Needed: 100,000 a year of a piece that keeps one lower ball row in a carriage off its rail, and carries a rubber seal below. Heights are from the bed, widths from the rail's centreline.

- 3 mm balls centred 7.4 mm out at height 9.7 mm; keep 0.15 mm clear of them. The block's ridge above has its edge 7.7 mm out at 11.24 mm; the opening must stay under 3 mm, even when pushed.
- The rail is 5 mm out from height 6 to 9.35 mm, then widens to 7.5 mm at 10.3 mm. Below 6 mm it slopes out at 45°.
- The block's step has its roof at 5.9 mm and side wall 10.8 mm out.
- Caps 8 mm thick stand 39.4 mm apart. Each has a slot right through, 7.4 to 9.6 mm out, heights 5.2 to 5.9 mm, and a socket 1.8 mm deep, narrowing to about 0.55 × 1.35 mm, centred 6.35 mm out at 7.03 mm and leaning 20° toward the rail. End seals lie on the caps' outer faces and close the slots there.
- Wet grease and dust.

Between the rail's waist and the passing balls there is room for about 0.5 mm of material. A plastic wall that thin would bend easily, and the opening can grow only 0.3 mm before a ball escapes. Stainless 304 strip, 0.5 mm thick, is far stiffer and resists corrosion.

The piece is blanked and given one 70° bend. Its leg leans 20° toward the rail, 1.65 mm from the ball centres, and ends about 2.7 mm from the block's ridge. It clears the rail by about 0.25 mm there.

The foot lies flat at height 5.8 mm, 0.1 mm under the block's step, and offers the seal a level underside. A strip of it 2 mm wide runs on to 55.0 mm overall, through the slots in both caps. Tabs 1.3 mm wide extend the leg to 42.2 mm and plug into the sockets. Tab and foot together stop the angle from turning.

CAD program (OpenSCAD, mm):

```openscad
// Lower retainer. Its leg stands in the rail's waist and keeps the lower row in; its foot carries the bottom seal.

$fn = 96;

// where one piece plugs into another
PLAY = 0.1;  // a side
END_PLAY = 0.2;  // at each end

// centres of the loaded balls
BALL_Y = 7.4;
ROWS_Z = 12.2;
ROW_PITCH = 5;

TURN_D = 3.3;
BLOCK_L = 39.4;
STEP_TOP = 5.9;
CAP_T = 8;
TONGUE_L = 1.6;

// the lower retainer is an angle of steel strip
STRIP_T = 0.5;
STRIP_BEND_R = 0.5;
STRIP_LEAN = 20;

// its foot
STRIP_W = 2;
STRIP_ROOT_Y = 7.5;
STRIP_TOP = STEP_TOP - PLAY;

// up its leg: the top edge, and the tabs that plug into the caps
LEG_H = 3.8;
TAB_Z = 1.4;
TAB_W = 1.3;

INSERT_L = BLOCK_L - 2 * END_PLAY;  // of what lies between the caps
RETAINER_L = INSERT_L + 2 * TONGUE_L;  // over the ends that plug into them
SKIRT_L = BLOCK_L + 2 * CAP_T;  // the bottom seals butt on both end seals
STRIP_L = SKIRT_L - 2 * END_PLAY;
STRIP_EDGE_Y = STRIP_ROOT_Y + STRIP_W;
HEEL_Y = BALL_Y - TURN_D / 2 / cos(STRIP_LEAN)
    + (ROWS_Z - ROW_PITCH / 2 - STRIP_TOP) * tan(STRIP_LEAN);

module rounded_rectangle(l, w, r) {
    offset(r = r) offset(delta = -r) square([l, w], center = true);
}

// section of the angle, y to the right and z up
module angle_profile() {
    steps = 24;
    sweep = 90 - STRIP_LEAN;
    bend = [HEEL_Y + STRIP_BEND_R * tan(sweep / 2), STRIP_TOP + STRIP_BEND_R];
    leg_top = [HEEL_Y - LEG_H * sin(STRIP_LEAN), STRIP_TOP + LEG_H * cos(STRIP_LEAN)];
    outward = [-cos(STRIP_LEAN), -sin(STRIP_LEAN)];

    polygon(concat(
        [[STRIP_EDGE_Y, STRIP_TOP]],
        [for (i = [0 : steps])
            let (a = 270 - sweep * i / steps)
            bend + STRIP_BEND_R * [cos(a), sin(a)]],
        [leg_top, leg_top + STRIP_T * outward],
        [for (i = [0 : steps])
            let (a = 180 + STRIP_LEAN + sweep * i / steps)
            bend + (STRIP_BEND_R + STRIP_T) * [cos(a), sin(a)]],
        [[STRIP_EDGE_Y, STRIP_TOP - STRIP_T]]
    ));
}

module retainer() {
    union() {
        rotate([90, 0, 90])
            linear_extrude(INSERT_L, center = true)
                angle_profile();

        // foot
        translate([0, STRIP_ROOT_Y + STRIP_W / 2, STRIP_TOP - STRIP_T])
            linear_extrude(STRIP_T)
                rounded_rectangle(STRIP_L, STRIP_W, STRIP_T);

        // tabs
        translate([0, HEEL_Y, STRIP_TOP])
            rotate([90 + STRIP_LEAN, 0, 0])
                translate([0, TAB_Z, 0])
                    linear_extrude(STRIP_T)
                        rounded_rectangle(RETAINER_L, TAB_W, STRIP_T / 2);
    }
}

retainer();
```
